When a brake pedal is released, a spring returns the piston with 56 N falling to 26 N, and this piece stops it at the open end of the housing. Measured inward from the housing's end face, it lies in a 21 mm counterbore between a circlip, whose inner face is at 4.9 mm and whose ring reaches in to between 17.2 and 19.6 mm diameter, and the counterbore's floor at 6.8 mm; a 12 mm rod slides through it, and the piston's 13.95 mm shoulder, with a 0.2 mm chamfer, must land on it at 6.4 mm. The space is greased and closed against mud, and the yearly need is 50,000.

A flat ring does this, stamped from DC01 steel strip, tumbled and zinc plated.

The shoulder's landing station and the circlip's face set the thickness at 1.5 mm, which leaves 0.4 mm of play to the counterbore's floor. The 12.4 mm hole clears the rod by 0.2 mm all round, so the rod is guided by its piston and not by this ring. The shoulder still has a ring about 0.6 mm wide to land on.

Outside, 20.6 mm drops freely into the counterbore and overlaps the circlip even where that is narrowest. Bending is slight: 56 N over a 3.2 mm arm tries to dish the ring, which resists as a hoop, and the stress is highest at the hole's 39 mm edge: 6 × 56 × 3.2 / (39 × 1.5² × ln(20.6/12.4)), or about 24 MPa.

The part in CadQuery (millimetres):

```python
"""Stop washer."""

import cadquery as cq

STOP_D, STOP_HOLE, STOP_T = 20.6, 12.4, 1.5

result = (
    cq.Workplane("XY")
    .circle(STOP_D / 2)
    .circle(STOP_HOLE / 2)
    .extrude(STOP_T)
)
```
